Where a robot's upper arm swings past its column, a finger could slip between the column's round cheek and the padding on the arm. A filler is needed there, fixed to the cheek. The column has two such cheeks, mirror images of each other, and padding passes both. This filler is for the left one, seen from behind.

All sizes are from the shoulder axis. Angles are from straight up, positive toward the rear.

- The cheek is round, radius 84 mm, with 1° of draft. It is 19 mm deep, from its inner face to its outer rim.
- The padding's lower edge sweeps past and never comes closer than 103 mm.
- From −14° to 34° the remaining gap must be 4 to 6 mm. Behind that it may widen, and the filler must end by 80°.
- It must not stand out beyond the cheek's rim; a cover lies there.
- The arm swings from −112° to 100°, at up to 225°/s; the filler carries only knocks from hands.
- Indoors, in view, wiped daily. 200 pieces a year.

This is a small free-form crescent with hardly any load, and 200 a year don't justify a mould. It is laser sintered in PA12 and painted.

The guard runs forward to −111°, where the cheek's round ends. If it began at −14°, the padding would pass the bare cheek ahead of it with a gap of 19 mm, and a rearward swing could push a finger from there against a blunt end 14 mm high. At −111° the end is as blunt, but the arm turns back only 1° beyond it, so the gap there opens as soon as the arm swings rearward.

The inner face copies the cheek, draft included, so it can be bonded along its whole length without screws. From −111° to 80° it spans 191°, more than half a circle, and can't be put on from above. It is slid on from outside, along the shoulder axis, before the cover is fitted; the draft leads it onto the cheek.

The outer edge is a smooth curve. Its radius is 98 mm from the front end to 34°, and 86.5 mm at 80°. Against the padding's 103 mm that leaves 5 mm, before the gap opens toward the rear. Near 25° the curve bulges to 98.2 mm, and the gap there is 4.8 mm. With 99 mm at 34° it would bulge to 99.1 mm and leave 3.9 mm, 0.1 mm too little.

It fills the cheek's full 19 mm depth and ends flush with the rim. Its outer edge is rounded 6 mm for hands that brush it. Toward the rear the tail also thins from the inside, so the guard runs out to a point.

Two finger traps remain. Behind 34° the gap opens to 16.5 mm at the tail's end, and a forward swing can draw a finger in from there to where only 5 mm is left. There too the guard must hold 98 mm, at its full depth, back to 100°, where the arm's swing ends, and not just to 89°, where the cheek's round does: over those last 11° a forward swing could push a finger against a blunt end at 89°. The brief lets the gap widen there and ends the filler by 80°; both must be changed first. The right cheek has the same gap and no guard; it needs a mirrored one. The model below has neither of these changes yet: it ends at 80° with a thinned tail, and lacks the mirrored guard.

The part in CadQuery (millimetres):

```python
"""Shoulder guard. The blue crescent on the column's left cheek, which fills the gap under the arm's padding.

Z is up and X points to the rear. The origin is on the column's turning axis, level with the underside of the robot's base;
the shoulder axis runs along Y at x = -25, z = 400.
"""

import math
import cadquery as cq

SHOULDER_HEIGHT = 400
SHOULDER_OFFSET = 25
DRIVE_SIDE = cq.Plane(origin=(0, 0, 0), xDir=(0, 0, 1), normal=(0, 1, 0))
GAP, RIM = 75, 94
STOCK = 2
DRAFT = 1
SHOULDER = (SHOULDER_HEIGHT, -SHOULDER_OFFSET)
COLUMN_CHEEK = ((*SHOULDER, 84), (302, -6, 66.5))


def polar(r, angle, at=(0, 0)):
    return at[0] + r * math.cos(math.radians(angle)), at[1] + r * math.sin(math.radians(angle))


def grown(outline, by):
    return tuple((u, v, r + by) for u, v, r in outline)


def tangents(outline):
    """The direction from the first circle to the second, and the angle from it to where the tangents touch."""
    a, b = outline
    return math.degrees(math.atan2(b[1] - a[1], b[0] - a[0])), math.degrees(math.acos((a[2] - b[2]) / math.dist(a[:2], b[:2])))


def cheek(outline, half):
    """An outline drawn from the middle plane to the cheek on the drive side, with draft."""
    a, b = grown(outline, half * math.tan(math.radians(DRAFT)))
    way, spread = tangents(outline)

    def on(c, angle):
        return polar(c[2], way + angle, c)

    return (
        cq.Workplane(DRIVE_SIDE)
        .moveTo(*on(a, spread))
        .threePointArc(on(a, 180), on(a, -spread))
        .lineTo(*on(b, -spread))
        .threePointArc(on(b, 0), on(b, spread))
        .close()
        .extrude(half, taper=DRAFT)
    )


# from the front end of the cheek's round, an even gap to 34 degrees
edge = [polar(r, angle, SHOULDER) for r, angle in ((98, -111), (98, -87), (98, -63), (98, -38), (98, -14), (98, 10), (98, 34), (95, 56), (86.5, 80))]
guard = (
    cq.Workplane(DRIVE_SIDE)
    .workplane(offset=-RIM)
    .spline(edge)
    .lineTo(*SHOULDER)
    .close()
    .extrude(RIM - GAP)
    .faces("<Y")
    .edges("%BSPLINE")
    .fillet(6)
)

# its tail runs to a point
tail = (
    cq.Workplane("YZ")
    .polyline([(-GAP - v, SHOULDER_HEIGHT + u) for u, v in ((54, -1), (12, 18), (12, -1))])
    .close()
    .extrude(100)
)
guard = guard.cut(tail).cut(cheek(COLUMN_CHEEK, RIM + STOCK).mirror("XZ"))

result = guard
```
